This part guides a robot's touch-sensitive bumper under its base plate. Datum: the base's centre, on the plate's underside, y to the rear, z up, mm.

- Plate: M5 threads at (±68, −135).
- Two 6 mm guide screws run along y at x = ±45, z = −22. Their heads, 10 in diameter, pull forward against a face at y = −182; springs, 10 outside and of 8 to 12 N each, push back at y = −184. Screws and key enter from behind.
- The bumper's flat steel foot, 2 thick, lies at z = −36 to −34 and slides 6. It is 86 wide at y = −184; a 24 wide tongue runs from y = −99 to −83. The foot takes side blows of 150 N, never the screws. The tongue stops pitching, yet one corner may give alone.
- Two switches hang at z = −2 by M2 screws, 9.5 apart, round (±72, −190.5).
- Castors sweep radius 59 round (±126, −154), 44 close under the plate. The ends of two M6 screws stand 3 out of the plate at (±88.5, −191.5).
- Lowest point: z = −44.
- 500 yearly.

Two guides about 90 mm apart are needed to stop pitching, and both hang below one plate. A single sheet with two webs bent down gives that: steel DC01, 2 mm, laser-cut and bent with a 2 mm inner radius.

The front web lies at y = −184 to −182, so springs and screw heads bear on its two faces. Its slot is 87 × 2.5 mm, which leaves the 86 mm foot 0.5 mm a side. The guide holes are 7.5 mm, 0.75 mm a side round the screws, so a side blow always meets the slot first.

The rear web has a slot 36 × 2.5 mm. It holds the tongue up and down within 0.25 mm, but leaves 4.75 mm sideways, up to where its round ends begin, for a corner to give. The bumper's steel beam, 200 mm wide, stops at one end after 6 mm while the far guide screw holds; that swings the tongue by 6 / 145 × 91 = 3.8 mm. With the front slot's 0.5 mm it makes 4.3 mm, which fits. Two 12 mm holes let the guide screws through from behind.

Both webs are 108 mm wide, which keeps them 18 mm clear of the castors' sweep, and end at z = −42. Flat ears beside the front web carry the switches in M2 threads. Cuts separate them from the bend, so that they stay level.

CAD program (build123d, mm):

```python
"""Bumper bracket. Hangs under the base plate's nose: its front web guides the bumper's foot, its rear web the tongue. Origin: the middle of the base, level with the underside of the bracket's own flat, 2 below the plate's underside. PLATE_Z, GUIDE_Z, BEAM_FOOT and FEELER_FOOT are heights above the floor."""

import math
from build123d import *

SIDES = (1, -1)  # left, right
CLEAR = {2: 2.4, 3: 3.4, 4: 4.5, 5: 5.5, 6: 6.6, 8: 9, 12: 13}  # clearance holes
SHEET_T, SHEET_R = 2, 2  # sheet thickness and inner bend radius
GUIDE_X = 45
GUIDE_Z = 48
GUIDE_L = 30
GUIDE_ROOM = 7.5
BEAM_Y = -212
BEAM_FOOT = 34
BLADE_SLOT = (87, 2.5)
TONGUE_SLOT = (36, 2.5)
FEELER_W, FEELER_REAR, FEELER_FOOT = 108, -91, 28  # bumper bracket
FEELER_WEB = BEAM_Y + GUIDE_L - SHEET_T
FEELER_SCREWS = [(side * 68, -135) for side in SIDES]
SWITCH_X = 72
SWITCH_Y = -190.5
PLATE_Z = 70
SWITCH_PITCH = 9.5  # between the mounting holes
GUIDES = [(side * GUIDE_X, GUIDE_Z) for side in SIDES]
SWITCH_BOLTS = [(side * SWITCH_X + end * SWITCH_PITCH / 2, SWITCH_Y) for side in SIDES for end in SIDES]


def fold(sheet, x0, x1, angle, t=SHEET_T, r=SHEET_R):
    """A bend along the x axis of the sheet's underside, from x0 to x1; a positive angle folds up. Gives the underside of the flange beyond it."""
    axis = Axis(sheet.from_local_coords((0, 0, t + r if angle > 0 else -r)), sheet.x_dir * math.copysign(1, angle))
    revolve(Face(Wire.make_polygon([sheet.from_local_coords(p) for p in ((x0, 0, 0), (x1, 0, 0), (x1, 0, t), (x0, 0, t))])), axis, abs(angle))
    return Plane(Vertex(sheet.origin).rotate(axis, abs(angle)).center(), sheet.x_dir, sheet.z_dir.rotate(Axis((0, 0, 0), axis.direction), abs(angle)))


def flange(sheet, outline, t=SHEET_T):
    """A flat of that outline on the sheet's underside."""
    extrude(Face(Wire.make_polygon([sheet.from_local_coords(p) for p in outline])), t, dir=sheet.z_dir)


def mirrored(half):
    """The whole outline, from its half at +x."""
    return [*half, *((-x, y) for x, y in reversed(half))]


def across(points, y, way=1):
    """At these (x, z) in the upright plane at y, with z to the rear, or to the front."""
    return [Plane((x, y, z), z_dir=(0, way, 0)).location for x, z in points]


def strip(sheet, x0, x1, length, t=SHEET_T):
    """A straight flat from x0 to x1. Gives the sheet at its far end."""
    flange(sheet, [(x0, 0), (x1, 0), (x1, length), (x0, length)], t)
    return Plane(sheet.origin + sheet.y_dir * length, sheet.x_dir, sheet.z_dir)


half, bend, drop = FEELER_W / 2, SHEET_T + SHEET_R, PLATE_Z - SHEET_T
front, rear, ear, (x, y) = FEELER_WEB + bend, FEELER_REAR - bend, SWITCH_X + 12, FEELER_SCREWS[0]
with BuildPart() as bracket:
    flange(Plane.XY, mirrored([(half, front), (half, front + 3), (half + 4, front + 3), (half + 4, SWITCH_Y - 5), (ear, SWITCH_Y - 5), (ear, front + 4),
                               (x + 8, front + 16), (x + 8, y + 10), (half, rear - 6), (half, rear)]))
    strip(fold(Plane((0, front, 0), (-1, 0, 0), (0, 0, 1)), -half, half, -90), -half, half, drop - SHEET_R - FEELER_FOOT)
    strip(fold(Plane((0, rear, 0), (1, 0, 0), (0, 0, 1)), -half, half, -90), -half, half, drop - SHEET_R - FEELER_FOOT)
    with Locations(*FEELER_SCREWS):
        Hole(CLEAR[5] / 2, 2 * SHEET_T)
    with Locations(*SWITCH_BOLTS):
        Hole(1, 2 * SHEET_T)
    for d, web in ((GUIDE_ROOM, FEELER_WEB), (12, FEELER_REAR)):  # the guide screws and their key go in through the rear web
        with Locations(*across([(x, z - drop) for x, z in GUIDES], web)):
            Hole(d / 2, 2 * SHEET_T)
    with BuildSketch(Plane((0, FEELER_REAR, BEAM_FOOT + SHEET_T / 2 - drop), (1, 0, 0), (0, -1, 0))):
        SlotOverall(*TONGUE_SLOT)
    with BuildSketch(Plane((0, FEELER_WEB + SHEET_T, BEAM_FOOT + SHEET_T / 2 - drop), (1, 0, 0), (0, -1, 0))):
        Rectangle(*BLADE_SLOT)
    extrude(amount=SHEET_T, mode=Mode.SUBTRACT)

result = bracket.part
```
